This plate closes a right knee housing from outside and carries the angle encoder. It must go on and come off by hand. Two a year.

Datum: knee axis; x rearward, y up, z outward from the housing's middle. Inner face at z 10.

- Bearings already pressed on their shafts: 52 × 7 on the axis, 16 × 5 at y 110, both from z 10 outward. A 7 mm shaft end passes out at y 110.
- Encoder: body 25 mm, pilot 14 mm, three M2.5 threads on a 20 mm circle, mounting face at z 27.
- M4 bolts at x ±36, y 141, and x ±58, y 73; the lower pair has 8 mm spigots, 2.5 high.
- Stop pin: 8 mm, at x -22.1, y 31.5, reaching z 16, with 780 N.
- Motor case: lies on the outer face, over the front upper bolt; M4 screws at (4, 141), (45, 85), (4, 55), (-49, 100).

Closing by hand rules out press fits here. The bearing seats are bored to 52.01 and 16.01 mm and are 0.3 mm deeper than the bearings, so the rings slip in and never clamp. The pin's socket is 8.2 mm.

The encoder has to run true to the knee, so its 14.04 mm pilot hole is bored in the same set-up as the knee seat. To bring its face to z 27, I raise a conical boss 10 mm above the 9 mm plate, with a 3 mm floor. The encoder sits 2 mm deep in it and is screwed from inside.

PLA, printed, suits two a year. The pin bears on 6 mm of plate: 780/(8 × 6) = 16 MPa. The upper bolt heads are sunk with their washers, so that the motor case lies flat. Under that case a pocket 6.5 mm deep saves weight; bosses remain round the screws, and a rib runs up from the pinion's bearing.

CAD program (FreeCAD, mm):

```python
"""Right outer plate. Its points are entered with x rearward; the mirror at the end turns x round, so in the finished solid x points forward, y up and z outward."""

import math
import FreeCAD as App
import Part
from FreeCAD import Vector

EDGE, LEAD_IN = 0.6, 0.5  # broken edges; mouths of seats
CLEAR = {2.5: 2.9, 3: 3.4, 4: 4.5, 5: 5.5}
INSERT = {3: (4, 4), 4: (5, 6)}  # heat-set: hole, length
WASHER = {3: (3.2, 7, 0.5), 4: (4.3, 9, 0.8)}  # ISO 7089: bore, outside, thickness
HEAD_PLAY = 0.8
KNEE_BEARING = (40, 44.4, 52, 7)  # 6808
PINION_BEARING = (8, 10.6, 16, 5)  # 688
END_FLOAT, SEAT_PLAY = 0.3, 0.01  # the outer plate's bearings float in H7 seats, so that the housing closes by hand
MODULE = 2.75
GEAR_TEETH = 60
PINION_TEETH = 20
CENTRES = MODULE * (GEAR_TEETH + PINION_TEETH) / 2
STOP_R = 38.5
STOP_ANGLE = 125
STOP_D = 8
STOP_L = 32
STOP_PLAY = 0.2
SPIGOT_D, SPIGOT_H, SPIGOT_PLAY = 8, 2.5, 0.1
GAP, PLATE_T = 20, 9
PLATE_IN, PLATE_OUT = GAP / 2, GAP / 2 + PLATE_T
HOUSING_TOP, NOSE_R, WAIST, CORNER_R = 150, 44, (50, 58), 9
TOP_BOLT, LOW_BOLT = (36, HOUSING_TOP - CORNER_R), (58, 73)
HOUSING_BOLTS = [(way * x, y) for x, y in (TOP_BOLT, LOW_BOLT) for way in (1, -1)]
KNEE_LIP_D = 47
PINION_LIP_D = 13
WEB_DEPTH = 6.5
WEB_RIM = 8
BOSS_BLENDS = (4, 2)  # at its foot and its crown
BOSS_D, BOSS_TOP_D, BOSS_H, BOSS_SEAT, BOSS_FLOOR = 50, 32, 10, 2, 3
ENCODER_D = 25
PILOT_D = 14
ENCODER_SCREW_R = 10
ENCODER_SCREW_ANGLES = (30, 150, 270)
ENCODER_Z = PLATE_OUT + BOSS_H - BOSS_SEAT
PILOT_BORE = PILOT_D + 0.04  # bored with the knee bearing's seat, so that the shaft runs true
CASE_CORNERS = [(-57, HOUSING_TOP), (-57, 95), (4, 43), (57, 82), (14, HOUSING_TOP)]
CASE_SCREWS = [(4, 141), (45, 85), (4, 55), (-49, 100)]


def polar(radius, angle):
    return radius * math.cos(math.radians(angle)), radius * math.sin(math.radians(angle))


def arc(centre, radius, start, end):
    """The arc about centre, counterclockwise between two angles."""
    points = [Vector(*centre) + Vector(*polar(radius, angle)) for angle in (start, (start + end) / 2, end)]
    return Part.Arc(*points)


def turned(profile):
    """The solid that (radius, z) points sweep about z."""
    points = [Vector(r, 0, z) for r, z in profile]
    face = Part.Face(Part.makePolygon(points + points[:1]))
    return face.revolve(Vector(0, 0, 0), Vector(0, 0, 1), 360)


def seat_profile(d, mouth, floor):
    """A bored seat with a lead-in, from the axis at its mouth to the rim of its floor."""
    way = math.copysign(1, floor - mouth)
    return [(0, mouth), (d / 2 + LEAD_IN, mouth), (d / 2, mouth + way * LEAD_IN), (d / 2, floor)]


def housing_outline():
    reach = math.hypot(*WAIST)
    touch = math.degrees(math.atan2(WAIST[1], WAIST[0]) - math.acos(NOSE_R / reach))
    lean = math.degrees(math.atan2(LOW_BOLT[0] - TOP_BOLT[0], TOP_BOLT[1] - LOW_BOLT[1]))
    nose = arc((0, 0), NOSE_R, 180 - touch, 360 + touch)
    low_right = arc(HOUSING_BOLTS[2], CORNER_R, -90, lean)
    top_right = arc(HOUSING_BOLTS[0], CORNER_R, lean, 90)
    top_left = arc(HOUSING_BOLTS[1], CORNER_R, 90, 180 - lean)
    low_left = arc(HOUSING_BOLTS[3], CORNER_R, 180 - lean, 270)
    edges = [nose.toShape()]
    edges += Part.makePolygon([nose.EndPoint, Vector(*WAIST), low_right.StartPoint]).Edges
    edges += [
        low_right.toShape(),
        Part.LineSegment(low_right.EndPoint, top_right.StartPoint).toShape(),
        top_right.toShape(),
        Part.LineSegment(top_right.EndPoint, top_left.StartPoint).toShape(),
        top_left.toShape(),
        Part.LineSegment(top_left.EndPoint, low_left.StartPoint).toShape(),
        low_left.toShape(),
    ]
    edges += Part.makePolygon([low_left.EndPoint, Vector(-WAIST[0], WAIST[1]), nose.StartPoint]).Edges
    return Part.Face(Part.Wire(edges))


KNEE_SEAT, PINION_SEAT = PLATE_IN + KNEE_BEARING[3], PLATE_IN + PINION_BEARING[3]
HOUSING_HEAD_Z = PLATE_OUT - 4
HOUSING_WASHER_Z = HOUSING_HEAD_Z - WASHER[4][2]
STOP_DEPTH, STOP_AT = (STOP_L - GAP) / 2, polar(STOP_R, STOP_ANGLE)
ENCODER_SCREWS = [polar(ENCODER_SCREW_R, angle) for angle in ENCODER_SCREW_ANGLES]
BOSS_CEILING = ENCODER_Z - BOSS_FLOOR
KNEE_FLOAT_BORE, PINION_FLOAT_BORE = (bearing[2] + SEAT_PLAY for bearing in (KNEE_BEARING, PINION_BEARING))

floor, top = KNEE_SEAT + END_FLOAT, PLATE_OUT + BOSS_H
outline = housing_outline()
plate = outline.translated(Vector(0, 0, PLATE_IN)).extrude(Vector(0, 0, PLATE_T))
plate = plate.makeChamfer(2 * EDGE, [e for e in plate.Edges if e.CenterOfMass.z > PLATE_OUT - 0.01])

# pocket under the motor case
web_z = PLATE_OUT - WEB_DEPTH
corners = [Vector(x, y, 0) for x, y in CASE_CORNERS]
case = Part.Face(Part.makePolygon(corners + corners[:1]))
pocket, case_room = [
    face.makeOffset2D(-rim).translated(Vector(0, 0, web_z)).extrude(Vector(0, 0, WEB_DEPTH))
    for face, rim in ((outline, WEB_RIM), (case, WEB_RIM / 2))
]
pocket = pocket.common(case_room)
for x, y in CASE_SCREWS + HOUSING_BOLTS:
    pocket = pocket.cut(Part.makeCylinder(WEB_RIM, WEB_DEPTH, Vector(x, y, web_z)))
# the pinion bearing's boss, and a rib from it to the rim
pocket = pocket.cut(Part.makeCylinder((PINION_BEARING[2] + WEB_RIM) / 2, WEB_DEPTH, Vector(0, CENTRES, web_z)))
pocket = pocket.cut(Part.makeBox(WEB_RIM / 2, HOUSING_TOP - CENTRES, WEB_DEPTH, Vector(-WEB_RIM / 4, CENTRES, web_z)))
plate = plate.cut(pocket)

# the encoder's boss
plate = plate.fuse(Part.makeCone(BOSS_D / 2, BOSS_TOP_D / 2, BOSS_H, Vector(0, 0, PLATE_OUT))).removeSplitter()
for (radius, z), blend in zip(((BOSS_D / 2, PLATE_OUT), (BOSS_TOP_D / 2, top)), BOSS_BLENDS):
    rim = [e for e in plate.Edges if isinstance(e.Curve, Part.Circle)
           and abs(e.Curve.Radius - radius) < 0.01 and abs(e.CenterOfMass.z - z) < 0.01]
    plate = plate.makeFillet(blend, rim)

plate = plate.cut(turned(seat_profile(KNEE_FLOAT_BORE, PLATE_IN, floor) + [
    (KNEE_LIP_D / 2, floor), (KNEE_LIP_D / 2 - BOSS_CEILING + floor, BOSS_CEILING),
    (PILOT_BORE / 2, BOSS_CEILING), (PILOT_BORE / 2, ENCODER_Z),
    (ENCODER_D / 2 + 0.3, ENCODER_Z), (ENCODER_D / 2 + 0.3, top), (0, top)]))
for x, y in ENCODER_SCREWS:
    plate = plate.cut(Part.makeCylinder(CLEAR[2.5] / 2, BOSS_FLOOR, Vector(x, y, BOSS_CEILING)))

pinion_bore = turned(seat_profile(PINION_FLOAT_BORE, PLATE_IN, PINION_SEAT + END_FLOAT) + [
    (PINION_LIP_D / 2, PINION_SEAT + END_FLOAT), (PINION_LIP_D / 2, PLATE_OUT), (0, PLATE_OUT)])
plate = plate.cut(pinion_bore.translated(Vector(0, CENTRES, 0)))

for x, y in HOUSING_BOLTS:
    plate = plate.cut(Part.makeCylinder(CLEAR[4] / 2, PLATE_T, Vector(x, y, PLATE_IN)))
for x, y in HOUSING_BOLTS[:2]:
    plate = plate.cut(Part.makeCylinder((WASHER[4][1] + HEAD_PLAY) / 2, PLATE_OUT - HOUSING_WASHER_Z, Vector(x, y, HOUSING_WASHER_Z)))
for x, y in HOUSING_BOLTS[2:]:  # over the spigots, the washers lie on the plate's face
    plate = plate.cut(Part.makeCylinder((SPIGOT_D + SPIGOT_PLAY) / 2, SPIGOT_H + LEAD_IN, Vector(x, y, PLATE_IN)))
plate = plate.cut(Part.makeCylinder((STOP_D + STOP_PLAY) / 2, STOP_DEPTH + LEAD_IN, Vector(*STOP_AT, PLATE_IN)))
for x, y in CASE_SCREWS:
    plate = plate.cut(Part.makeCylinder(INSERT[4][0] / 2, PLATE_T, Vector(x, y, PLATE_IN)))

result = plate.removeSplitter().mirror(Vector(0, 0, 0), Vector(1, 0, 0))
Part.show(result)
```
